- Purpose: keep a 6 kg sealed battery from sliding fore and aft on a robot's base plate. One stop in front, one behind, identical if possible; 120 a year.
- Battery: 167 mm fore and aft, 181 across, 77 high, lying on 3 mm pads.
- Its two bare poles, 12 mm across, are on the front face, 72 mm either side of the middle and 60 above its underside. They wear boots 17 mm across.
- In front, a foam strip 20 x 80 mm, squeezed to 4 mm, lies between stop and battery. Behind, the stop touches the battery.
- Behind the battery 29 mm of plate are free, in front over 100 mm.
- The plate is 6.35 mm aluminium and may be tapped.
- The battery is drawn out forwards with hand tools only.
- Load: 60 N, the battery's own weight when the robot is carried tilted.

A loose piece of metal next to bare battery poles is the thing to worry about. The poles leave 132 mm between them, so I make the stop 90 mm wide. Even its diagonal cannot bridge them if a fitter drops it.

It is an angle of 2.28 mm aluminium sheet, laser cut and bent once. The leg is 32 mm high. That backs the whole 20 mm foam strip above the bend and ends 22 mm below the boots. With 60 N at the strip's middle, the bend sees 60 x 20 / 78 = 15 MPa.

The foot is 21 mm long, which fits the 29 mm behind the battery, and points away from it. Two M5 screws, 60 mm apart, go down into the plate, and 14 mm from the leg's back their heads clear the bend. Taking out two screws frees the battery.

CAD program (CadQuery, mm):

```python
"""Battery stop."""

import math
import cadquery as cq

DECK_T = 2.28  # aluminium sheet
CLEAR = {3: 3.4, 4: 4.5, 5: 5.5, 6: 6.6, 8: 9}  # clearance holes
SIDES = (-1, 1)  # left, right
STOP_ANGLE, STOP_HOLES, STOP_HOLE_X = (90, 21, 32), 60, 14  # width, foot, height: too short to span the poles


def bend_radius(t):
    return t if t < 3 else math.ceil(t)


width, foot, height = STOP_ANGLE
outer = bend_radius(DECK_T) + DECK_T  # outside radius of the bend

stop = (
    cq.Workplane("XZ")
    .moveTo(0, height)
    .lineTo(0, outer)
    .tangentArcPoint((outer, 0), relative=False)
    .lineTo(foot, 0)
    .lineTo(foot, DECK_T)
    .lineTo(outer, DECK_T)
    .tangentArcPoint((DECK_T, outer), relative=False)
    .lineTo(DECK_T, height)
    .close()
    .extrude(width / 2, both=True)
)

holes = (
    cq.Workplane("XY")
    .pushPoints([(STOP_HOLE_X, s * STOP_HOLES / 2) for s in SIDES])
    .circle(CLEAR[5] / 2)
    .extrude(height, both=True)
)

result = stop.cut(holes)
```
